This slide carries a vertical robot arm along two level rails. u runs outward from the arm's rail, to the left as seen from the front, and z up from midway between the level rails.

Back: four guide blocks, 34 wide, M4 at 26 x 26, at u -1, 62, z ±42; reducer, pilot 70, M6 on circle 90, at 110.5/166; motor bracket, M8 at 42/146, 194; chain arm, M5 at 149, 175/114.
Front: two such blocks at 0/0, 129; belt anchor, M4 at 62/-12.5, 30/12.5; gear housing, M6 at 101/19, 133/27, 133/82.
Sensor M12 x 1 at 40/-104. Tube clip, M4, on top at u 92.

The arm's bumpers strike at u 0, z -78 and 165. A bumper sits on the inner edge, u -21, z 70; another meets the outer edge at u 190, z 12.

Loads: 31 kg, 1,350 N along the rack at u 86.5, and 260 N m crosswise. 300 a year.

The interfaces spread over 211 x 328 mm in an irregular outline with a wing and a sensor lug. Milled from plate, much of that would become chips, so at 300 a year I sand-cast it in A356 and machine only the two faces, the seats, the bore and the holes.

It is 12 mm thick and parts in the middle of its thickness, with 1.2 degrees of draft to each face. Pockets 5.5 mm deep lighten it and leave a 6.5 mm floor. Holes in four of them take the screws that hold it for milling. The reducer's opening is cast at about 64 mm and bored to 70.

The block seats are 1 mm deep. The upper level blocks fit under the top edge of their seat, so the slide hangs on metal and not on screw friction. The lower seat is 35 mm wide and lets its blocks settle on their rail. The arm's blocks lie against a milled shoulder, which keeps the arm upright.

In one place I depart from the brief: the arm's lower block sits at z 3, not 0. The lower level blocks settle only if their screws are tightened on the rails, before the arm goes on. With the arm's block at z 0, two of these screws, at u -14 and 12, z -29, would lie nearly half behind it, and a straight 3 mm key would foul it by about 1 mm. At z 3 the block ends at z -25.5, and the key passes with 1.8 mm to spare. Its other end, at z 31.5, covers two screws of the upper level blocks, at u -14 and 12, z 29, so these are tightened at the bench, before the arm's lower block is fitted. I ask the arm's designer to take over this place. The block runs on a plain rail, so no other part changes; the arm's blocks are 126 mm apart instead of 129, which adds about 2% to their load from the crosswise moment.

CAD program (FreeCAD, mm):

```python
"""Y1 slide. It is drawn with u along x and mirrored at the end, so in the result u runs along -x; the back face is y = 0."""

import math
import FreeCAD as App
import Part
from FreeCAD import Vector

LEFT = (-1, 0, 0)
BACK = (0, 1, 0)
FRONT = (0, -1, 0)
UP = (0, 0, 1)


def grid(first, second):
    return [(a, b) for a in first for b in second]


def both(half, middle=0):
    return middle - half, middle + half


def around(at, points):
    return [(at[0] + a, at[1] + b) for a, b in points]


METRIC = {4: dict(pitch=0.7, core=3.3, clear=4.5, seat=7.5), 5: dict(pitch=0.8, core=4.2, clear=5.5, seat=9.5),
          6: dict(pitch=1, core=5, clear=6.6, seat=11), 8: dict(pitch=1.25, core=6.8, clear=9, seat=14.5)}
SUNK = 0.4  # a counterbored head lies this far under the face
DRAFT = 1.2
POCKET_DRAFT = 1.6
CAST_R = 3
G15 = dict(width=34, holes=grid(both(13), both(13)))
BLOCK_SEAT = 1
NARROW_CLAMP = (40, grid(both(12.5), both(16)))
F80 = dict(flange=80, pilot=70, circle=90, screw=6)
X_RAIL_Z = both(42)
SLIDE_T, SLIDE_FOOT, SLIDE_SHOULDER, SLIDE_TOP = 12, -78, 165, 209  # the middle stage's bumpers meet foot and shoulder before a block reaches a rail stop
SLIDE_HEEL, SLIDE_STOP = 83, (100, -22)  # shared with the other arm's slide, which has a stop here; nothing strikes this one
SLIDE_WING = (190, 124)  # on the product arm's slide: it meets the end bar's bumper and holds the chain arm
POCKET_DEPTH, FRONT_POCKETS, BACK_POCKETS, WING_POCKET = 5.5, [((26, 120), (68, 118)), ((72, 94), (-16, 5))], [((112, 137), (38, 60)), ((30, 50), (-89, -67))], ((152, 184), (28, 100))
SLIDE_EDGE, SLIDE_BUMPER = -21, (-SLIDE_T / 2, 70)  # the slides meet on their bumpers
X_BLOCKS, Y_BLOCKS = grid((-1, 62), X_RAIL_Z), (3, 129)  # the arm's lower block leaves a key's way to the lower level blocks' screws
X_BLOCK_SCREWS = [(u + a, z + b) for u, z in X_BLOCKS for a, b in G15["holes"]]
Y_BLOCK_SCREWS = [(a, z + b) for z in Y_BLOCKS for a, b in G15["holes"]]
MODULE = 1.5
PINION_TEETH = 32
RACK_W = 18
RACK_U = 70
RACK_LINE = RACK_W - MODULE
PINION_R = MODULE * PINION_TEETH / 2
PINION_AT = (RACK_U + RACK_LINE + PINION_R, 166)
Y_SWITCH = (40, -104)
SWITCH_LUG = 15
TUBE_CLIP_AT = (92, -SLIDE_T / 2)
X_LEG_AT = (42, 170)
X_LEG_PITCH = 48
X_MOUNT_SCREWS = around(X_LEG_AT, grid([0], both(X_LEG_PITCH / 2)))
CHAIN_ARM_SCREWS = grid(both(13), [25])
CHAIN_ARM_AT = (162, 89)  # the middle of the chain arm's heel
HOUSING_U = (84, 145)
HOUSING_Z = (5, 179)
HOUSING_SCREWS = [(101, 19), (133, 27), (133, 82)]
STAGE_BELT_U = 46
ANCHOR_THROUGH = NARROW_CLAMP[1][::3]


def bolt_square(frame, at=(0, 0)):
    half = frame["circle"] / 2 * math.cos(math.radians(45))
    return grid(both(half, at[0]), both(half, at[1]))


def spots(way, level, points):
    """Places on the face that looks along way at that level; a point is the other two coordinates."""
    k = [abs(v) for v in way].index(1)
    return [(Vector(*p[:k], level, *p[k:]), Vector(*way)) for p in points]


def drill(shape, places, d, depth):
    return shape.cut([Part.makeCylinder(d / 2, depth, at, way * -1) for at, way in places])


def clear(shape, places, size, depth):
    return drill(shape, places, METRIC[size]["clear"], depth)


def counterbore(shape, places, size, depth, deeper=0):
    shape = clear(shape, places, size, depth)
    return drill(shape, places, METRIC[size]["seat"], size + SUNK + deeper)


def tap(shape, places, size, depth, blind=False):
    shape = drill(shape, places, size, depth)
    if blind:
        shape = drill(shape, places, METRIC[size]["core"], depth + 2 * METRIC[size]["pitch"])
    return shape


def lead_in(shape, places, d, size=0.5):
    return shape.cut([Part.makeCone(d / 2 + size, d / 2, size, at, way * -1) for at, way in places])


def seat(shape, places, d, depth):
    """A bored hole with a lead-in, for the reducer's pilot."""
    return lead_in(drill(shape, places, d, depth), places, d)


def countersink(shape, places, size, depth):
    shape = clear(shape, places, size, depth)
    r = 1.12 * size
    return shape.cut([Part.makeCone(r, 0, r, at, way * -1) for at, way in places])


def outline(corners, y, inset=0):
    """A closed wire of (x, z) corners, counterclockwise, at level y; a corner's third number is its radius."""
    arcs = []
    for i, (x, z, r) in enumerate(corners):
        last, following = corners[i - 1], corners[(i + 1) % len(corners)]
        a = Vector(x - last[0], 0, z - last[1]).normalize()
        b = Vector(following[0] - x, 0, following[1] - z).normalize()
        dot = a.dot(b)
        turn = math.atan2(a.x * b.z - a.z * b.x, dot)
        corner = Vector(x, y, z) + Vector(-a.z - b.z, 0, a.x + b.x) * (inset / (1 + dot))
        r -= math.copysign(inset, turn)  # an inner corner grows as the outline shrinks
        trim = r * math.tan(abs(turn) / 2)
        middle = corner + (b - a).normalize() * (r / math.cos(turn / 2) - r)
        arcs.append((corner - a * trim, middle, corner + b * trim))
    edges = []
    for i, arc in enumerate(arcs):
        edges.append(Part.Arc(*arc).toShape())
        edges.append(Part.LineSegment(arc[2], arcs[(i + 1) % len(arcs)][0]).toShape())
    return Part.Wire(edges)


def panel(a, b, r):
    return [(a[0], b[0], r), (a[1], b[0], r), (a[1], b[1], r), (a[0], b[1], r)]


def drafted(corners, span, angle, r=0):
    """A cast body or pocket: an outline of (x, z) that tapers from one level along y to another, where r rounds it."""
    inset = abs(span[1] - span[0]) * math.tan(math.radians(angle))
    body = Part.makeLoft([outline(corners, span[0]), outline(corners, span[1], inset)], True, True)
    if r:
        body = body.makeFillet(r, [e for e in body.Edges if all(abs(v.Y - span[1]) < 1e-4 for v in e.Vertexes)])
    return body


def anchor_screws(screws):
    return [(STAGE_BELT_U - b, a) for a, b in screws]


def slide_outline(frame):
    (u, z), low = Y_SWITCH, HOUSING_Z[0] - 1
    out = max(HOUSING_U[1], PINION_AT[0] + frame["flange"] / 2 + 3)
    lug = [(u - SWITCH_LUG, SLIDE_FOOT, 6), (u - SWITCH_LUG, z - SWITCH_LUG, 8), (u + SWITCH_LUG, z - SWITCH_LUG, 8), (u + SWITCH_LUG, SLIDE_FOOT, 6)]
    wing = [(SLIDE_WING[0], low, 3), (*SLIDE_WING, 6), (out, SLIDE_WING[1], 6)]
    return [(SLIDE_EDGE, SLIDE_FOOT, 4), *lug, (SLIDE_HEEL, SLIDE_FOOT, 4), (SLIDE_HEEL, SLIDE_STOP[1], 6), (*SLIDE_STOP, 2), (SLIDE_STOP[0], low, 6), *wing,
            (out, SLIDE_TOP, 8), (24, SLIDE_TOP, 8), (18, SLIDE_SHOULDER, 6), (SLIDE_EDGE, SLIDE_SHOULDER, 4)]


def clamp_holes(pockets):
    """In these pockets screws hold the slide while it is milled"""
    return [(sum(u) / 2, sum(z) / 2) for u, z in pockets]


def slide_casting(frame):
    """Parted in the middle of its thickness."""
    middle, corners = -SLIDE_T / 2, slide_outline(frame)
    casting = drafted(corners, (middle, -SLIDE_T), DRAFT).fuse(drafted(corners, (middle, 0), DRAFT)).removeSplitter()
    for face, floor, pockets in (-SLIDE_T, POCKET_DEPTH - SLIDE_T, FRONT_POCKETS + [WING_POCKET]), (0, -POCKET_DEPTH, BACK_POCKETS):
        for pocket in pockets:
            casting = casting.cut(drafted(panel(*pocket, 6), (face, floor), POCKET_DRAFT, CAST_R))
    return casting


frame, half = F80, G15["width"] / 2
slide = slide_casting(frame)
slide = slide.cut(Part.makeBox(half - SLIDE_EDGE, BLOCK_SEAT, 2 * SLIDE_TOP, Vector(SLIDE_EDGE, -SLIDE_T, -SLIDE_TOP)))
for heights in both(half + 0.5, X_RAIL_Z[0]), (X_RAIL_Z[1] - half - 1, X_RAIL_Z[1] + half):  # the slide hangs on the upper blocks by the edge of their seat
    slide = slide.cut(Part.Face(outline(panel((SLIDE_EDGE - 10, 97), heights, 6), -BLOCK_SEAT)).extrude(Vector(0, BLOCK_SEAT, 0)))
slide = seat(slide, spots(BACK, 0, [PINION_AT]), frame["pilot"], SLIDE_T)
slide = counterbore(slide, spots(FRONT, -SLIDE_T, bolt_square(frame, PINION_AT)), frame["screw"], SLIDE_T)
slide = counterbore(slide, spots(FRONT, -SLIDE_T, X_BLOCK_SCREWS), 4, SLIDE_T, BLOCK_SEAT)
slide = counterbore(slide, spots(BACK, 0, Y_BLOCK_SCREWS), 4, SLIDE_T)
slide = countersink(slide, spots(FRONT, -SLIDE_T, X_MOUNT_SCREWS), 8, SLIDE_T)
slide = clear(slide, spots(BACK, 0, clamp_holes(FRONT_POCKETS + BACK_POCKETS)), 6, SLIDE_T)
slide = tap(slide, spots(BACK, 0, anchor_screws(ANCHOR_THROUGH)), 4, SLIDE_T)
slide = tap(slide, spots(BACK, 0, HOUSING_SCREWS), 6, SLIDE_T)
slide = tap(slide, spots(UP, SLIDE_TOP, [TUBE_CLIP_AT]), 4, 8, blind=True)
slide = tap(slide, spots(LEFT, SLIDE_EDGE, [SLIDE_BUMPER]), 5, 10, blind=True)
slide = tap(slide, spots(BACK, 0, [Y_SWITCH]), 12, SLIDE_T)  # M12 x 1
slide = tap(slide, spots(BACK, 0, around(CHAIN_ARM_AT, CHAIN_ARM_SCREWS)), 5, SLIDE_T)

result = slide.mirror(Vector(0, 0, 0), Vector(1, 0, 0))
Part.show(result)
```
